Two steel fins come up through slots in a wet lid and carry a dough board; this piece sits over their tips, joins them to the structure above and lets no water down between them. The fins' outer faces are 67 mm apart, their tips reach 18.5 mm above the bridge plate on which the piece stands, and each has two M6 threads at ±13 mm, 9.5 mm above that plate. Upright plates 44 mm apart stand across both ends. It passes on about 90 N of weight and 14 N m of tipping across the fins, is washed down daily, and is needed 400 times a year.

The simplest roof over two fins is a channel turned upside down. I bend it from one piece of 2 mm 304, so the top has no seam, and the weld to the bridge and the uprights shuts the rest, but for the four screw holes.

Inside it is 67.5 mm wide. At 67 mm the fins' faces would bear flat on its walls from the start, but that is the fins' own width, and leaves no play for a folded and welded roof to slip over two welded fins. The screws take up the 0.25 mm a side and pull metal to metal. The 14 N m becomes a couple of about 210 N up and down over that width, shared by two M6 screws a side, which is light work for 2 mm walls.

It is 44 mm long, to fill the space between the uprights, and 24.5 mm high, which leaves 4 mm over the fins' tips. The screw holes are 6.6 mm, so the welded parts can be lined up before tightening. All four screws go in from outside, where the water is, and a bare head doesn't seal its hole: each is bedded in food-grade silicone.

The part in build123d (millimetres):

```python
"""Saddle. Seam welded over the bridge's opening: a shut roof, screwed to the fins.
z = 0 lies 135.5 below the top of the bridge plate; y runs across the fins."""

from math import asin, atan2, cos, hypot, radians, sin
from build123d import *

CLEAR = {3: 3.4, 4: 4.5, 5: 5.5, 6: 6.6, 8: 9.0, 10: 11.0}  # clearance holes
BASE_H = 160
PAN_T = 3
TOP = BASE_H - PAN_T
SLOT_RIM = (5, 3)
SCREW_Z = 29
UPRIGHT_IN = 22
FIN_Y = 31
FIN_T = 5
BRIDGE, BRIDGE_GAP = (94, 130, 3), 1.5  # runs over the rims, and reaches 25 past the fins, so that it covers a slot's end before a fin closes on it
SADDLE_T, SADDLE_H, SADDLE_SCREWS = 2, 24.5, [(u, 145) for u in (-13, 13)]
SADDLE_PLAY = 0.25  # a side, to slip over the welded fins; the screws take it up
UP = (0, 0, 1)
BRIDGE_Z = TOP + SLOT_RIM[1] + BRIDGE_GAP + BRIDGE[2] - SCREW_Z  # top of the bridge plate, above z = 0, which is the axis of the screw that drives the carriage


def at(x, y, z, way=UP):
    """A place whose z axis points along way."""
    return Plane((x, y, z), x_dir=(0, 1, 0) if way[0] else (1, 0, 0), z_dir=way).location


def belt(circles, closed=False):
    """Edges of a line drawn taut past circles (x, y, r): r > 0 lies to its left, r < 0 to its right, r = 0 is a point."""
    runs, edges = [], []
    for (x0, y0, r0), (x1, y1, r1) in zip(circles, circles[1:] + circles[:closed]):
        a = atan2(y1 - y0, x1 - x0) - asin((r1 - r0) / hypot(x1 - x0, y1 - y0))
        runs.append((Vector(x0 + r0 * sin(a), y0 - r0 * cos(a)), Vector(x1 + r1 * sin(a), y1 - r1 * cos(a)), Vector(cos(a), sin(a))))
    for k, (start, end, way) in enumerate(runs):
        edges.append(Edge.make_line(start, end))
        if (closed or k + 1 < len(runs)) and circles[(k + 1) % len(circles)][2]:
            edges.append(Edge.make_tangent_arc(end, way, runs[(k + 1) % len(runs)][0]))
    return edges


def inset(circles, t):
    return [(x, y, r - t) for x, y, r in circles]


def strip(circles, t):
    """The section of a sheet t thick that lies to the left of an open belt."""
    outer = belt(circles)
    ends = [e @ k + (e % k).rotate(Axis.Z, 90) * t for e, k in ((outer[0], 0), (outer[-1], 1))]
    inner = belt([(ends[0].X, ends[0].Y, 0), *inset(circles[1:-1], t), (ends[1].X, ends[1].Y, 0)])
    face = Face(Wire([*outer, Edge.make_line(outer[-1] @ 1, ends[1]), *inner, Edge.make_line(ends[0], outer[0] @ 0)]))
    return face if face.normal_at().Z > 0 else -face


def folded(points, t, r=None):
    """The section of a sheet that lies to the left of a line of corners, bent with the inside radius r."""
    circles = [(*points[0], 0)]
    for p, q, s in zip(points, points[1:], points[2:]):
        a, b = (Vector(p) - Vector(q)).normalized(), (Vector(s) - Vector(q)).normalized()
        radius = (r or t) + t if a.cross(b).Z < 0 else -(r or t)
        centre = Vector(q) + (a + b).normalized() * abs(radius) / sin(radians(a.get_angle(b)) / 2)
        circles.append((centre.X, centre.Y, radius))
    return strip([*circles, (*points[-1], 0)], t)


def bore(places, d, depth):
    """Holes that go into the part at hand, down each place's z axis."""
    with Locations(*places):
        Cylinder(d / 2, depth, align=(Align.CENTER, Align.CENTER, Align.MAX), mode=Mode.SUBTRACT)


SADDLE_Y = FIN_Y + FIN_T / 2 + SADDLE_PLAY + SADDLE_T
SADDLE_HOLES = [at(u, k * SADDLE_Y, z, (0, k, 0)) for k in (-1, 1) for u, z in SADDLE_SCREWS]

y, top = SADDLE_Y, BRIDGE_Z + SADDLE_H
with BuildPart() as saddle:
    extrude(Plane.YZ * folded([(y, BRIDGE_Z), (y, top), (-y, top), (-y, BRIDGE_Z)], SADDLE_T), UPRIGHT_IN, both=True)
    bore(SADDLE_HOLES, CLEAR[6], SADDLE_T)

result = saddle.part
```
